Corner post for the clear cargo box of an outdoor robot. It joins the right wall to the rear wall, and the rear wall carries the hinged lid.

Datum: the centre of the deck's R30 corner, on the deck's top; x to the right, y to the rear.

- Right wall: 4 mm sheet, its outer face at x 27, ending at y 5.
- Rear wall: its end is a tongue 6 mm thick, from y 20 to 26, ending at x 5.
- Both are polycarbonate, slide in from above, and grow in the sun.
- Deck: 6 mm plywood, which may be drilled and is reachable from below.
- Top: meets the lid's foam seal 258.5 mm above the deck at y 0, rising rearward at 7.2 degrees.
- Load: half of a 2.7 kg lid, and 4 N m from its stiff hinges.
- The outside should follow the deck's corner.
- 50 a year.

Two deep slots, a curved outside and a sloping top make this awkward to mill, and 50 a year don't repay a mould. It is sintered in PA12 and dyed black.

The section is a quarter ring from R16 to R30. That depth is there for the rear wall: its 6.6 mm slot keeps at least 3.4 mm of nylon on either side. The hinges' 4 N m, spread as a couple over the post's height, is only about 16 N.

Each slot is 0.6 mm wider than its sheet, which leaves room for silicone. Both are 6 mm deep, so a wall that ends 5 mm in has 1 mm to grow.

The top is cut on the lid's slope, so that the foam is squeezed evenly. Two blind 5 mm holes in the foot, 10 mm deep on a 25 mm radius, take heat-set M4 inserts. Screws come up through the deck, and none show outside.

The model, in CadQuery:

```python
"""Rear right post."""

import math
import cadquery as cq

DECK_L = 600
DECK_T = 6
DECK_R = 30
DECK_Y = -20
FRONT = DECK_Y - DECK_L / 2
SPINE_H = 90
SPINE_Z = 199
DECK_UNDER = SPINE_Z + SPINE_H
DECK_TOP = DECK_UNDER + DECK_T


def polar(length, angle):
    return length * math.cos(math.radians(angle)), length * math.sin(math.radians(angle))


WALL_T, WALL_IN, SLOT_PLAY, SLOT_DEPTH = 4, 5, 0.6, 6
REAR_T, REAR_POST_T = 8, 14  # the rear wall and its posts carry the lid
REAR_WALL_IN = 2
REAR_STEP = 2
POST_SCREW_ANGLES = (33, 57)
LID_Z = 485
LID_SLOPE = 7.2
SEAL_SET = 3.5
POST_Y = DECK_L / 2 - DECK_R


def rim_height(y):
    """Of the rim, which slopes with the lid, above the floor at y."""
    slope = math.radians(LID_SLOPE)
    return LID_Z - SEAL_SET / math.cos(slope) + (y - FRONT) * math.tan(slope)


middle = DECK_R - WALL_IN
top = rim_height(DECK_Y + POST_Y) - DECK_TOP
top_outer = rim_height(DECK_Y + POST_Y + DECK_R) - DECK_TOP
slot = middle - SLOT_PLAY / 2  # a wall lies on its slot's outer face, with silicone behind it
inset, tongue = REAR_WALL_IN + REAR_STEP, REAR_T - REAR_STEP

# a quarter of a tube, under the slope of the rim
quarter = (
    cq.Workplane("YZ")
    .polyline([(0, 0), (DECK_R, 0), (DECK_R, top_outer), (0, top)])
    .close()
    .extrude(DECK_R)
)
corner = (
    cq.Workplane("XY")
    .circle(DECK_R)
    .circle(DECK_R - REAR_POST_T)
    .extrude(top + DECK_R)
    .intersect(quarter)
)

# slots for the side wall and the rear wall
side_slot = (
    cq.Workplane("XY")
    .center(slot, 0)
    .rect(WALL_T + SLOT_PLAY, 2 * SLOT_DEPTH)
    .extrude(top + DECK_R)
)
rear_slot = (
    cq.Workplane("XY")
    .center(0, DECK_R - inset - (tongue + SLOT_PLAY) / 2)
    .rect(2 * SLOT_DEPTH, tongue + SLOT_PLAY)
    .extrude(top + DECK_R)
)
corner = corner.cut(side_slot).cut(rear_slot)

screw_holes = (
    cq.Workplane("XY")
    .pushPoints([polar(middle, a) for a in POST_SCREW_ANGLES])
    .circle(5 / 2)
    .extrude(10)  # for M4 heat-set inserts
)

result = corner.cut(screw_holes)
```
